- Joins two clamp rings and three thruster supports on one flank of a small ROV. The same part must serve port and starboard; 600 are needed a year.
- Datum: plate centre, x lengthwise, y up.
- Inside: ring faces 16 mm wide at x ±90.5, with M4 threads at y ±22.
- Outside, middle support: M3 screws at x ±52, y −2 and 18.
- Outside, end supports: M3 screws at x ±65 and ±80, y −8.5 and 24.5. They stand flat over |x| 60 to 104, y −12 to 28. Their hollow backs, |x| 65 to 101 and y −4.5 to 20.5, must drain.
- The support screws reach about 7 mm past the plate's outer face.
- Three 5 mm cables run aft along the top edge and need tying down, also near the tail at |x| 109.
- Each thruster pushes 64 N. The middle one pushes vertically, 69 mm out from the plate's middle.
- Sea water.

The upright thruster decides the thickness, because it twists the plate: 64 × 69 mm = 4.4 N m. Over screw rows 20 mm apart that is about 110 N a screw, acting 38.5 mm from the rings. The rail below the end windows, 12 × 8 mm less a 3 mm thread, sees about 45 MPa from this, well inside 6061-T6.

The plate is milled from 8 mm stock, 232 × 68 mm, and anodised. Eight millimetres also gives the M3 screws their 7 mm of thread. The end supports cover the upper ring screws, so all ring screws sit in 4.4 mm counterbores.

A 50 × 19 mm window at each end opens beside the ring and drains the hollow backs. The 92 × 34 mm middle window leaves an 8 mm top rail for cable ties to pass round. Small tie slots are cut at both ends, so the symmetric plate turns round to fit either side. The lower edge has a shallow arch.

CAD program (CadQuery, mm):

```python
"""Side plate. z = 0 is the face toward the tube."""

import cadquery as cq

AXIS_Z = 104  # pressure tube
THRUST_Z = 112  # middle of every duct
CLEAR = {2: 2.4, 2.5: 2.9, 3: 3.4, 4: 4.5, 5: 5.5}  # ISO 273 clearance holes
COUNTERBORE = {3: 6.2, 4: 8}
HOOP_SIDE_Z = 34
POST_X = 94
POST_OFFSET = 3.5
HOOP_X = POST_X - POST_OFFSET
HOOP_SCREW_Z = 22
SIDE_L, SIDE_T, SIDE_CORNER = 232, 8, 6
SIDE_WINDOW_Z, SIDE_WINDOW, SIDE_ARCH = 9, (92, 34, 8), (158, 18, 8)
END_WINDOW_X, END_WINDOW_Z, END_WINDOW = 83, 5.5, (50, 19, 6)  # drain the angle supports' pockets
M4_SINK = 4.4
WEDGE_SCREW_X, WEDGE_SCREW_Z = (65, 80), 16.5  # every support is screwed on from outside, beside its duct
BLOCK_SCREW_X = 52
BLOCK_SCREW_Z = 10
TIE_SLOT = (7.5, 3.4)
TIE_SLOT_Z = 28.3
STERN_TIE_X = -109
THRUST_RISE = THRUST_Z - AXIS_Z
HOOP_HOLES = [(x, y) for x in (-HOOP_X, HOOP_X) for y in (-HOOP_SCREW_Z, HOOP_SCREW_Z)]
BLOCK_SCREWS = [(x, y) for x in (-BLOCK_SCREW_X, BLOCK_SCREW_X) for y in (-BLOCK_SCREW_Z, BLOCK_SCREW_Z)]
BLOCK_TAPS = [(x, THRUST_RISE + y) for x, y in BLOCK_SCREWS]
WEDGE_TAPS = [(s * x, THRUST_RISE + y) for s in (1, -1) for x in WEDGE_SCREW_X for y in (-WEDGE_SCREW_Z, WEDGE_SCREW_Z)]
TIE_SLOTS = [(s * STERN_TIE_X, TIE_SLOT_Z) for s in (1, -1)]  # at both ends, so that one plate fits either side


def rounded_block(length, width, radius):
    return cq.Workplane("XY").rect(length, width).extrude(SIDE_T).edges("|Z").fillet(radius)


def side_blank():
    arch = rounded_block(SIDE_ARCH[0], 2 * SIDE_ARCH[1], SIDE_ARCH[2])
    window = rounded_block(*SIDE_WINDOW)
    end_window = rounded_block(*END_WINDOW)
    return (
        cq.Workplane("XY")
        .rect(SIDE_L, 2 * HOOP_SIDE_Z)
        .extrude(SIDE_T)
        .cut(arch.translate((0, -HOOP_SIDE_Z, 0)))
        .edges("|Z and (>Y or <Y)")
        .fillet(SIDE_CORNER)
        .cut(window.translate((0, SIDE_WINDOW_Z, 0)))
        .cut(end_window.translate((END_WINDOW_X, END_WINDOW_Z, 0)))
        .cut(end_window.translate((-END_WINDOW_X, END_WINDOW_Z, 0)))
    )


result = (
    side_blank()
    .faces(">Z")
    .workplane(origin=(0, 0, SIDE_T))
    .pushPoints(HOOP_HOLES)
    .cboreHole(CLEAR[4], COUNTERBORE[4], M4_SINK)
    .pushPoints(WEDGE_TAPS + BLOCK_TAPS)
    .hole(3)
    .pushPoints(TIE_SLOTS)
    .slot2D(*TIE_SLOT)
    .cutThruAll()
)
```
